Cover for a small electrical box on a vehicle's motor; 400 a year. Positions are from the centre of the box's open face.

- The box is 40 × 72 mm with 4 mm corner radii. A rim 1 mm wide runs round its edge.
- Inside the rim lies a rubber gasket, 2 mm thick, which must be pressed down level with the rim, to 1.6 mm.
- Four M3 threads at (±15.5, ±31) lie below the gasket.
- With its screw heads, the cover may stand 10 mm out from the box.
- Nothing inside the box touches it.
- It is taken off to reach the wiring.
- Dust, splashes from floor washing and the odd knock.

The cover's one real job is to press a gasket evenly between screws up to 62 mm apart. A thin sheet would bow there and ease the squeeze. At 3.04 mm the plate is (3.04 / 2)³ = 3.5 times as stiff as one of 2 mm, with no ribs or folded edges, and with M3 heads it stands only 6 mm out. A splash test must show that the seal holds midway between the screws.

It is therefore a flat blank of 5052 sheet, laser cut in one step with its four 3.4 mm holes, then tumbled. The outline follows the box, 40 × 72 mm with 4 mm corners. It has to reach the edge, because the rim is the stop: once the plate meets it, the gasket is squeezed by a fifth and no further.

CAD program (OpenSCAD, mm):

```openscad
// Box lid.

$fn = 96;

CLEAR_3 = 3.4;  // clearance hole, ISO 273
BOX_W = 40;
BOX_H = 72;
BOX_R = 4;
LID_T = 3.04;
LID_SCREW_X = 15.5;
LID_SCREW_Z = 31;

function corners(x, y) = [[x, y], [-x, y], [-x, -y], [x, -y]];

LID_SCREWS_AT = corners(LID_SCREW_X, LID_SCREW_Z);

module box_outline(screws = []) {
    difference() {
        offset(r = BOX_R)
            square([BOX_W - 2 * BOX_R, BOX_H - 2 * BOX_R], center = true);
        for (at = screws)
            translate(at)
                circle(d = CLEAR_3);
    }
}

linear_extrude(height = LID_T)
    box_outline(screws = LID_SCREWS_AT);
```
